- Keeps a track belt on its toothed wheel when a tracked robot turns on the spot. There is one at each end of every wheel.
- Wheel: 100 mm over its teeth, 76 wide. Its end face offers a solid rim from 81 to 94.8 mm in diameter, inside the tooth roots.
- Belt: 75 wide. On the wheel its polyurethane back lies at a radius of 55.5, and its rubber facing, which runs on the glass, at 58.5.
- A standing flange, 62 mm across, reaches into the ring's middle.
- A fixed plate stands 7 mm from the wheel's end face.
- Side force from the belt: about 90 N.
- Wash water and grit.
- Yearly need: 2,400.

The ring has to stand above the teeth, yet never touch the glass. At 108 mm it rises 4 mm over the wheel and stays 1.5 mm below the belt's polyurethane back, so 4.5 mm remain to the glass.

A flat ring does this, so I laser-cut it from 3 mm 5052 sheet and bolt it on. Turning the flange in one with the wheel would waste bar, and the belt couldn't be slid on sideways.

Six M3 screws sit on an 88 mm circle, near the middle of the wheel's solid rim. They are countersunk, so nothing stands out and 4 mm stay free to the fixed plate. The bore of 70 clears the standing flange by 4 mm all round. After drilling, the ring is tumbled so that its edge doesn't cut the belt.

CAD program (CadQuery, mm):

```python
"""Flange ring."""

import cadquery as cq

CLEAR = {3: 3.4, 4: 4.5, 5: 5.5, 6: 6.6}
RING_D, RING_BORE, RING_T, RING_SCREWS = 108, 70, 3, (44, 90, 360, 6)


def countersink(points, size):
    """A clearance hole for an ISO 10642 screw."""
    return points.cskHole(CLEAR[size], 2 * 1.12 * size, 90)


part = cq.Workplane("XY").circle(RING_D / 2).circle(RING_BORE / 2).extrude(RING_T)
part = countersink(part.faces(">Z").workplane(origin=(0, 0, RING_T)).polarArray(*RING_SCREWS), 3)

result = part
```
